A sliding table runs on two 16 mm rods, and at each of its four bearing points one of these holds a sintered bronze bush, 22 mm outside and 25 mm long. The rod's axis lies 17 mm below the table's flat underside. A fixed bed lies 35 mm below that underside, and a cylinder runs alongside, 34 mm from the rod's axis. On the other side of the front rod, the left bearing point slides past a fixed port block, whose face lies 24 mm from the axis and whose top lies 4 mm above the bed. Each point carries about 100 N, from the table's weight and the twist when it hits its stop, at 150 mm/s. The bushes must line up along each rod. Chips and oil get in. Yearly need: 12.

The bush needs a round seat at a fixed height under the table, so the block is milled all round from S235 and bored from one end. It measures 40 × 46 × 33 mm. That leaves 2 mm above the bed, 11 mm beside the cylinder and 1 mm beside the port block. The port block sets the width, for its top lies 2 mm higher than the bush block's underside: at 48 mm the two faces would lie in one plane over those 2 mm, and rub. At 46 mm, 3 mm of steel remain outside the M6 threads.

The 22 mm seat is 25 mm deep, with a lead-in for pressing. Beyond it the hole narrows to 17 mm: the shoulder stops the bush, and the rod passes with 0.5 mm all round. Above the bush 6 mm of steel remain, and 5 mm below.

Four M6 threads in the top, on an 18 × 34 mm pattern, take screws that come down through the table. Being 17 mm to each side of the axis, they pass the bore. The screws can stay loose while the rods line up the blocks.

At 100 N the bush carries 100 / (16 × 25) = 0.25 N/mm², which is very little for sintered bronze.

CAD program (FreeCAD, mm):

```python
"""Bush block."""

import FreeCAD as App
import Part
from FreeCAD import Vector

RIGHT = Vector(1, 0, 0)
UP = Vector(0, 0, 1)
PITCH = {6: 1}
LEAD_IN = 0.8  # chamfer at the mouth of a seat

LONG_Y, ROD_SPAN, ROD_D, ROD_Z = 204, 116, 16, 968
ROD_Y = LONG_Y - ROD_SPAN / 2
LONG_BED_Z1 = 950
TABLE_Z0, TABLE_Z1 = 985, 997
BUSH = (ROD_D, 22, 25)
BUSH_BLOCK = App.BoundBox(598, ROD_Y - 23, LONG_BED_Z1 + 2, 638, ROD_Y + 23, TABLE_Z0)  # passes the port block with 1 mm
SCREW_D, SCREW_LENGTH = 6, 16
TABLE_SCREWS = [Vector(BUSH_BLOCK.Center.x + a, BUSH_BLOCK.Center.y + b, TABLE_Z1 - 6.5) for a in (-9, 9) for b in (-17, 17)]


def hole(shape, d, points, way, depth):
    """Holes into a face that looks that way."""
    for p in points:
        shape = shape.cut(Part.makeCylinder(d / 2, depth, p, way * -1))
    return shape


def seat(shape, d, points, way, depth):
    """The bore for a bearing, bush or rod, with its lead-in."""
    shape = hole(shape, d, points, way, depth)
    for p in points:
        shape = shape.cut(Part.makeCone(d / 2 + LEAD_IN, d / 2, LEAD_IN, p, way * -1))
    return shape


def tapped(shape, d, points, way, depth):
    """Threads of that depth, drilled two pitches deeper."""
    pitch = PITCH[d]
    shape = hole(shape, d, points, way, depth)
    return hole(shape, d - pitch, points, way, depth + 2 * pitch)


corner = Vector(BUSH_BLOCK.XMin, BUSH_BLOCK.YMin, BUSH_BLOCK.ZMin)
piece = Part.makeBox(BUSH_BLOCK.XLength, BUSH_BLOCK.YLength, BUSH_BLOCK.ZLength, corner)
mouth = [Vector(BUSH_BLOCK.XMax, BUSH_BLOCK.Center.y, ROD_Z)]
piece = seat(piece, BUSH[1], mouth, RIGHT, BUSH[2])
piece = hole(piece, ROD_D + 1, mouth, RIGHT, BUSH_BLOCK.XLength)
piece = tapped(piece, SCREW_D, TABLE_SCREWS, UP, SCREW_LENGTH + 2 * PITCH[SCREW_D])

# The lower front left corner is the piece's origin.
result = piece.translated(corner * -1)
Part.show(result)
```
